Two swinging pawls stop a finished pallet from sliding back down a pair of steel arms. Please design the piece that carries one pawl on the side of its arm.

Take the pawl's pivot as datum. A second pin, which limits the swing, is 60 mm behind it on a line parallel to the arm. Both pins are M8 screws with bushes, and they stand 11.8 mm out of the bushes toward the arm. The arm is a tube with a 3 mm wall. Its side face runs from 30 mm below the datum to 50 mm above it.

If one pawl catches the whole 40 kg pallet on the 45 degree slope, the pivot takes 388 N and the second pin 272 N, about 3 mm off your face. We build 120 a year.

The 3 mm tube wall would give an M8 screw little more than two turns of thread, so the pins need a thicker seat. I cut it by laser from 15 mm S235 plate and weld it to the arm's side. The screws enter 11.8 mm, about one and a half diameters, and don't reach the tube.

Both holes are tapped M8, 60 mm apart. The plate extends 20 mm beyond them in every direction, which makes it 100 x 40 mm. On the arm's side face that leaves 10 mm below the plate and 30 mm above it for the weld.

The load is light for this section. 388 N acting 18 mm from the tube is only 7 N m, spread over a weld around a 100 mm long plate. Corners are rounded to 5 mm. The plate is symmetrical through its thickness, so one part serves the left and the right arm.

CAD program (build123d, mm):

```python
"""Pawl plate."""

from build123d import *

PAWL_STOP = 60
PAWL_PLATE = (100, 40, 15)


def row(count, pitch, centre=0):
    return [centre + (i - (count - 1) / 2) * pitch for i in range(count)]


def plate(outline, thickness, corner=0, plane=Plane.XY):
    with BuildSketch(plane) as sketch:
        Polygon(*outline, align=None)
        if corner:
            fillet(sketch.vertices(), corner)
    extrude(sketch.sketch, thickness, dir=plane.z_dir)


def slab(x0, x1, y0, y1, thickness, corner=0, plane=Plane.XY):
    plate([(x0, y0), (x1, y0), (x1, y1), (x0, y1)], thickness, corner, plane)


def drill(d, points=((0, 0),), plane=Plane.XY, depth=None):
    with Locations(plane), Locations(*points):
        Hole(d / 2, depth)


length, height, thickness = PAWL_PLATE
with BuildPart() as p:
    slab(*row(2, length, -PAWL_STOP / 2), *row(2, height), thickness, 5)
    drill(8, [(0, 0), (-PAWL_STOP, 0)])

result = p.part
```
